Joins a rover's wheel to its axle so that the wheel comes off with one screw. Datum: the end facing the rover; distances run outward.

- Axle: 5.98 mm diameter, reaching 12 mm in, with a flat along that length, 2.5 mm from its centre.
- Wheel hub: hexagon socket 12.3 mm across flats, from 25 to 30 mm. Behind it a 5 mm web with a 4.5 mm hole, for an M4 x 16 screw and a 0.8 mm washer.
- Wheel centre at 35 mm. Peak load there 150 N; torque up to 2.3 N m.
- Must come off the axle with hand tools.
- Wet and dusty. Make 80 a year.

The hub wants a 12 mm hexagon, so I start from hexagon bar and turn away what isn't needed. Brass cuts and taps easily and doesn't rust in the wet. The piece is 30 mm long: 24 mm turned to 11 mm round, then 6 mm left hexagonal with a chamfer to lead into the hub.

From the inner end a 6 mm bore runs 13.5 mm deep, a little more than the axle reaches. Two opposed M3 screws, 5 mm from that end, clamp the axle. One sits on the flat and stops it turning.

The outer end has an M4 thread 12 mm deep. The wheel screw uses 16 - 5 - 0.8 = 10.2 mm of it.

Where the axle ends, the wheel is 23 mm away. There 150 N bends the 11 mm tube with 3,450 N mm, about 29 MPa, which is low for this brass.

The model, in FreeCAD:

```python
"""Coupling."""

import FreeCAD as App
import Part
from FreeCAD import Vector
from math import cos, radians, sin, tan

SHAFT_D = 6
LEAD_IN = 0.3
COUPLING_L = 30
COUPLING_D = 11
HEX_AF, HEX_L, HEX_CHAMFER = 12, 6, 1  # 12 mm model-car wheel hexagon
COUPLING_BORE_DEPTH, BORE_DRILL_D, COUPLING_DRILL_DEPTH = 13.5, 5.8, 14.5
COUPLING_TAP_DEPTH = 12
COUPLING_CHAMFER = 0.5
GRUB_AT = 5
GRUB_D = 3


def drilled(d, depth):
    """A blind hole with its 118 degree point, up from z = 0."""
    points = [(0, 0), (d / 2, 0), (d / 2, depth), (0, depth + d / 2 / tan(radians(59))), (0, 0)]
    profile = Part.Face(Part.makePolygon([Vector(x, 0, z) for x, z in points]))
    return profile.revolve(Vector(0, 0, 0), Vector(0, 0, 1), 360)


bore = drilled(BORE_DRILL_D, COUPLING_DRILL_DEPTH)
corner_r, c = HEX_AF / 2 / cos(radians(30)), COUPLING_CHAMFER

hexagon = Part.makePolygon([Vector(corner_r * cos(radians(60 * i)), corner_r * sin(radians(60 * i)), 0) for i in range(6)]
                           + [Vector(corner_r, 0, 0)])
coupling = Part.Face(hexagon).extrude(Vector(0, 0, COUPLING_L))

points = [(0, 0), (COUPLING_D / 2 - c, 0), (COUPLING_D / 2, c), (COUPLING_D / 2, COUPLING_L - HEX_L), (corner_r + 0.1, COUPLING_L - HEX_L),
          (corner_r + 0.1, COUPLING_L - HEX_CHAMFER - 0.1), (corner_r - HEX_CHAMFER, COUPLING_L), (0, COUPLING_L), (0, 0)]
profile = Part.Face(Part.makePolygon([Vector(x, 0, z) for x, z in points]))
coupling = coupling.common(profile.revolve(Vector(0, 0, 0), Vector(0, 0, 1), 360))

coupling = coupling.cut(bore)
coupling = coupling.cut(Part.makeCylinder(SHAFT_D / 2, COUPLING_BORE_DEPTH))
coupling = coupling.cut(Part.makeCone(SHAFT_D / 2 + LEAD_IN, SHAFT_D / 2, LEAD_IN))

# M4 for the wheel screw
coupling = coupling.cut(Part.makeCylinder(3.3 / 2, COUPLING_L))
coupling = coupling.cut(Part.makeCylinder(2, COUPLING_TAP_DEPTH, Vector(0, 0, COUPLING_L - COUPLING_TAP_DEPTH)))

# M3, both sides
coupling = coupling.cut(Part.makeCylinder(GRUB_D / 2, HEX_AF, Vector(-HEX_AF / 2, 0, GRUB_AT), Vector(1, 0, 0)))

result = coupling
Part.show(result)
```
